This part both drives a robot's tool head in tilt and carries one side of it. 1,500 a year; greased; peak torque 128 N m, reversing.

Distances outward from the tool head's side face, on the tilt axis:
- Tool head: 30 mm recess 2.5 mm deep; four M6 threads 25 mm from the axis at 60°, 120°, 240° and 300°; a 6 mm dowel at 270°, same radius, standing 6 mm out.
- Seal, 65 mm, from 2.5 to 7.5 mm. Its lip opens outward and touches at 6 mm.
- Bearing, 65 mm bore, from 8 to 18 mm. A shim of about 0.5 mm outside it sets the preload.
- Driving gear: 52 teeth, module 1.5, on 99 mm centres, from 21 to 33 mm.
- Cover: inside face at 35 mm.

It is fitted from outside, through the bearing and then the seal. The shop cannot grind teeth after hardening.

Centres of 99 mm fix 80 teeth. I make gear and axle in one piece, so no joint between them can work loose under reversing load. It is tempered 42CrMo4, turned and hobbed, with only the teeth induction-hardened to limit distortion. The journal is then ground true to them.

At peak the teeth carry 128 / 0.06 = 2.1 kN on an 11 mm face, which ends 3 mm from the cover.

The 65 mm journal runs under both seal and bearing. It enters the seal against its lip, and a free lip is a millimetre or two smaller than its shaft, so 63 to 64 mm. A plain 0.5 mm chamfer would leave the journal's end 64 mm across, which can catch the lip and cut it. So the journal begins with a smooth cone, from 61 mm across at the tool head's face to 65 mm at 4.5 mm, which ends short of the lip's track at 6 mm. A 71 mm shoulder at 18.5 mm leaves room for the shim. A 2 mm spigot centres the part in the tool head.

The four M6 screws go in from outside, their heads sunk 8 mm into the gear's face. The dowel alone could carry the peak: 128 / 0.025 = 5.1 kN, or 180 MPa in shear. A 34 mm blind bore takes weight out of the middle and leaves an 8 mm floor, spigot included, against the tool head.

CAD program (CadQuery, mm):

```python
"""Tilt gear. z runs outward along the tilt axis from the middle of the tool head, whose side face lies at z = 35."""

import math
import cadquery as cq


def polar(radius, angle):
    return radius * math.cos(math.radians(angle)), radius * math.sin(math.radians(angle))


BACKLASH = 0.03
SLIP = 0.03
LEAD_IN = 0.5
SHIM = 0.5  # nominal; each is picked at assembly
CHEEK_WHEEL = (1.5, 80)  # module, teeth
TILT_HALF = 35
TILT_SCREWS, TILT_DOWEL = [polar(25, a) for a in (60, 120, 240, 300)], (0, 25)
TILT_NOSE = (4.5, 2)  # the smooth cone that leads the seal's lip onto the journal: length, rise


def tip_diameter(module, teeth):
    return module * (teeth + 2)


def root_diameter(module, teeth):
    return tip_diameter(module, teeth) - 4.5 * module


def half_tooth(module, teeth, radius):
    """Half the angle that a 20 degree involute tooth spans at a radius."""
    pitch, pressure = module * teeth / 2, math.radians(20)
    here = math.acos(min(1, pitch * math.cos(pressure) / radius))
    thick = module * math.pi / 2 - BACKLASH
    return math.degrees(thick / 2 / pitch + math.tan(pressure) - pressure - math.tan(here) + here)


def toothed(module, teeth, start, end):
    """Each flank is an arc."""
    root, tip = root_diameter(module, teeth) / 2, tip_diameter(module, teeth) / 2
    radii = [root, (root + tip) / 2, tip]
    sketch = cq.Workplane("XY", origin=(0, 0, start))
    for k in range(teeth):
        rise, fall = ([polar(r, 360 * k / teeth + s * half_tooth(module, teeth, r)) for r in radii] for s in (-1, 1))
        sketch = sketch.lineTo(*rise[0]) if k else sketch.moveTo(*rise[0])
        sketch = sketch.threePointArc(rise[1], rise[2]).lineTo(*fall[2]).threePointArc(fall[1], fall[0])
    return sketch.close().extrude(end - start)


def spin(corners, origin=(0, 0, 0)):
    """Revolves a section of (radius, z) about the z axis of a place."""
    return cq.Workplane("XZ", origin=origin).polyline(corners).close().revolve(360, (0, 0, 0), (0, 1, 0))


spigot, journal, shoulder = (30 - SLIP) / 2, 65 / 2, 71 / 2
seat = 53 + SHIM

# spigot, journal and shoulder
hub = spin([
    (0, TILT_HALF - 2),
    (spigot - LEAD_IN, TILT_HALF - 2),
    (spigot, TILT_HALF - 2 + LEAD_IN),
    (spigot, TILT_HALF),
    (journal - TILT_NOSE[1], TILT_HALF),
    (journal, TILT_HALF + TILT_NOSE[0]),
    (journal, seat),
    (shoulder - LEAD_IN, seat),
    (shoulder, seat + LEAD_IN),
    (shoulder, 56),
    (0, 56),
])

# blind bore from the outer face
hollow = spin([(0, 41), (17, 41), (17, 67 - LEAD_IN), (17 + LEAD_IN, 67), (0, 67)])

# reamed dowel hole, with a lead-in
dowel = spin(
    [(0, 0), (3 + LEAD_IN, 0), (3, LEAD_IN), (3, 7), (2.9, 7), (2.9, 8), (0, 8)],
    (0, -TILT_DOWEL[1], TILT_HALF),
)

result = (
    toothed(*CHEEK_WHEEL, 56, 67)
    .union(hub)
    .cut(hollow)
    .copyWorkplane(cq.Workplane("XY", origin=(0, 0, 67)))
    .pushPoints(TILT_SCREWS)
    .cboreHole(6.6, 11, 8)
    .cut(dowel)
)
```
